Closes the undriven end of a brush roller in a floor robot and holds the pin on which that end turns.
- Datum: outer face of the plug, on the roller's axis; depth counts into the roller.
- Roller tube: ABS, 22 mm outside. Its end face is at depth 2 mm. The bore is 18.0 mm for the first 6.5 mm and then narrows.
- A key in that bore is 1.6 mm wide and stands 1.2 mm inward.
- Pin: steel, 3 mm, knurled to 3.1 mm over its last 8 mm. It must sit 8.5 mm deep and never turn or pull out.
- Outside the face, a felt washer 16 mm across lies against it.
- Load: up to 8 N across the pin, 4.5 mm outside the face, at 1,300 rpm.
- Fine dust and hair; 50,000 a year.

The tube is ABS, so the plug is too: the two bond well with solvent glue. It is injection moulded, and everything draws along the axis.

A flange 22 mm across and 2 mm thick covers the tube's end and gives the felt a flat face. Behind it a spigot of 17.9 mm enters the bore for 6 mm, tapering at its tip to start easily. A slot 1.8 mm wide takes the key.

The pin sits in a hub of its own, 6.6 mm across, so the spigot's wall stays thin and shrinks evenly. The hole is 2.98 mm and 8.5 mm deep. The knurl bites into it, and the closed end sets the depth.

At 8 N the moment about the middle of the hole is 8 × 8.75 = 70 N mm. Over 8.5 mm of length that presses on the plastic with about 2 MPa, which ABS bears easily.

The part in CadQuery (millimetres):

```python
"""Idle plug."""

import math
import cadquery as cq

DRAFT = 0.6
CORE_R = 11
CORE_BORE = 18

hub = 3.3
diameter, depth, lead = 2.98, 8.5, 0.3

plug = (
    cq.Workplane("XZ")
    .polyline([
        (0, 0), (CORE_R, 0), (CORE_R, 2),
        (CORE_BORE / 2 - 0.05, 2), (CORE_BORE / 2 - 0.05, 5), (CORE_BORE / 2 - 0.2, 8),
        (7.3, 8), (7.2, 2), (hub, 2), (hub - 0.1, 10), (0, 10),
    ])
    .close()
    .revolve(360, (0, 0), (0, 1))
)

spread = 7 * math.tan(math.radians(DRAFT))
pocket = (
    cq.Workplane("YZ", origin=(6.5, 0, 0))
    .polyline([(-0.9, 2), (0.9, 2), (0.9 + spread, 9), (-0.9 - spread, 9)])
    .close()
    .extrude(3.5)
)

r = diameter / 2
core = (
    cq.Workplane("XZ")
    .polyline([(0, -lead), (r + 2 * lead, -lead), (r, lead), (r, depth), (0, depth)])
    .close()
    .revolve(360, (0, 0), (0, 1))
)

result = plug.cut(pocket).cut(core)
```
